A desert buggy for hire needs a rear wing, mostly for its looks; at 60 km/h the air presses on it with only a few newtons. It stands on two flat seats, 8 mm wide and 22 mm long, at 42 mm to each side of the middle, each with an M4 thread from above. The rear tyres rise beside it and leave 280 mm of width. When the car rolls over, its whole weight, about 140 N, may come down on one end of the wing. It may bend then, but it should spring back rather than snap. Mud, sun and fuel splashes are normal. 600 a year, and it should be a single piece.

A one-piece wing that may bend calls for a tough plastic, so I mould it in unfilled PA6, black and stabilised against sunlight, which would otherwise make it brittle; glass fibre would make it stiffer and more brittle. It has a main plane 4 mm thick and a raised flap of 2.5 mm, both measured upright, between 3 mm end plates, and is 233 mm wide. Square to its face, the flap's steep rear is only 1.9 mm thick.

The shape is laid out for a mould of two halves. The flap begins 3 mm behind the main plane's edge, so nothing overlaps from above and no slide is needed. Five ribs bridge that gap. The end plates taper by 0.8 degrees both ways from the parting line. Two cups reach down to the seats and sink the screw heads; their floors are 2.5 mm thick.

The weak case is the roll. 140 N on one end, 71 mm outside the screw, would put about 135 MPa into a 2.5 mm main plane alone. PA6 yields at about 80 MPa dry and 45 MPa moist. The flap and ribs share the load, but side by side such a main plane and the flap still reach nearly 80 MPa, so that wing would bend visibly and could stay bent. The main plane is therefore 4 mm thick, with two ribs under it from end plate to end plate, 8 mm deep, at x = 635 and 680. They are 2.5 mm thick at the root and taper by 0.8 degrees a side to 2.3 mm, so that they leave the mould. Plane and ribs have a section modulus of about 257 mm³ and carry the load alone at 140 x 71 / 257 = 39 MPa, below the moist yield. The ribs hang up to 2 mm below the level of the seats, but about 10 mm ahead of and behind them, where the wing's mounts slope away; the front rib clears these by 3 mm. The wing's recovery is still to be tested.

The model, in CadQuery:

```python
"""Wing, drawn in its place on the car: x runs rearward from the front axle, y from the car's middle, z up from the ground. The seats lie at z = 215, their threads at x = 658."""

import math
import cadquery as cq


def outline(sketch, corners):
    """Draws a closed outline through corners (a, b) or (a, b, radius)."""
    points = [cq.Vector(*c[:2]) for c in corners]
    for k, (p, c) in enumerate(zip(points, corners)):
        r = c[2] if len(c) > 2 else 0
        start = p
        if r:
            a, b = (points[k - 1] - p).normalized(), (points[(k + 1) % len(points)] - p).normalized()
            half = a.getAngle(b) / 2
            start, end = p + a * (r / math.tan(half)), p + b * (r / math.tan(half))
            middle = p + (a + b).normalized() * (r / math.sin(half) - r)
        sketch = sketch.lineTo(start.x, start.y) if k else sketch.moveTo(start.x, start.y)
        if r:
            sketch = sketch.threePointArc((middle.x, middle.y), (end.x, end.y))
    return sketch.close()


def both(half):
    """Corners of one half, followed by their mirror image."""
    return [*half, *((-a, b) for a, b in reversed(half))]


def slab(corners, start, end):
    """Extrudes an outline (x, z) along y."""
    return outline(cq.Workplane("XZ", origin=(0, start, 0)), corners).extrude(start - end)


def spun(profile, x, y):
    """Revolves a profile (radius, z) about the upright axis through (x, y)."""
    return cq.Workplane("XZ", origin=(x, y, 0)).polyline(profile).close().revolve(360, (0, 0, 0), (0, 1, 0))


WING_MOUNT_Y = 42
WING_SCREW_X = 658
WING_SEAT_Z = 215
DRAFT = math.tan(math.radians(0.8))
WING_HALF, WING_T, END_PLATE_T, WING_RIDGE, WING_RIBS = 113.5, 2.5, 3, 235, (-76, -38, 0, 38, 76)
END_PLATE = [(618, WING_RIDGE, 2), (625, 204, 3), (691, 196, 4), (721, 220, 3), (722.5, WING_RIDGE), (722, 255, 2), (649, 257, 4)]
MAIN_PLANE, FLAP = [(627, 226), (680, 224, 50), (697, 231)], [(700, 240), (709, 243, 20), (719, 252)]  # upper faces
WING_CUP_D, WING_CUP_FLOOR = 20, WING_SEAT_Z + 2.5
PLANE_T, PLANE_RIBS = 4, [(635, 213.7), (680, 213.2)]  # the main plane's thickness; x and lower edge of the ribs under it, 8 deep, which stiffen it for a roll


def lowered(line, by):
    return [(p[0], p[1] - by, *p[2:]) for p in line]


def wing_parting():
    """The line, seen from the side, along which the mould parts between the end plates."""
    return [(612, WING_RIDGE), (621, WING_RIDGE), *lowered([p[:2] for p in MAIN_PLANE + FLAP], WING_T / 2), (721.5, WING_RIDGE), (730, WING_RIDGE)]


def lean(z):
    return DRAFT * abs(z - WING_RIDGE)


# the end plates: a full-width block, drafted outside, with the space between them taken out
outside = (
    cq.Workplane("YZ", origin=(610, 0, 0))
    .polyline(both([(WING_HALF + END_PLATE_T - lean(z), z) for z in (190, WING_RIDGE, 262)]))
    .close()
    .extrude(120)
)
between = cq.Solid.makeLoft(
    [
        cq.Wire.makePolygon(
            [(x, y, z + h) for y, h in both([(WING_HALF + DRAFT * abs(h), h) for h in (-60, 0, 60)])],
            close=True,
        )
        for x, z in wing_parting()
    ],
    True,
)
wing = (
    slab(END_PLATE, -WING_HALF - END_PLATE_T, WING_HALF + END_PLATE_T)
    .intersect(outside)
    .cut(cq.Workplane(obj=between))
)

for line, t in ((MAIN_PLANE, PLANE_T), (FLAP, WING_T)):
    wing = wing.union(slab(line + lowered(line, t)[::-1], -WING_HALF - 1, WING_HALF + 1))

edge, root = 1.15, 1.15 + 9 * DRAFT  # half the ribs' thickness, below and 1 mm inside the main plane
for x, low in PLANE_RIBS:
    wing = wing.union(
        slab([(x - edge, low), (x + edge, low), (x + root, low + 9), (x - root, low + 9)], -WING_HALF - 1, WING_HALF + 1)
    )

for y in WING_RIBS:
    wing = wing.union(slab([(694, 229), (696.5, 229), (701.5, 239.5), (699, 239)], y - 1.5, y + 1.5))

for s in (-1, 1):
    cup = (WING_SCREW_X, s * WING_MOUNT_Y)
    wing = wing.union(
        spun([(0, WING_SEAT_Z), (8.5, WING_SEAT_Z), (WING_CUP_D / 2 + 2, 224), (0, 224)], *cup)
    ).cut(
        spun([(0, WING_SEAT_Z - 1), (2.25, WING_SEAT_Z - 1), (2.25, WING_CUP_FLOOR), (6.5, WING_CUP_FLOOR), (WING_CUP_D / 2 + 0.5, 227), (0, 227)], *cup)
    )

result = wing
```
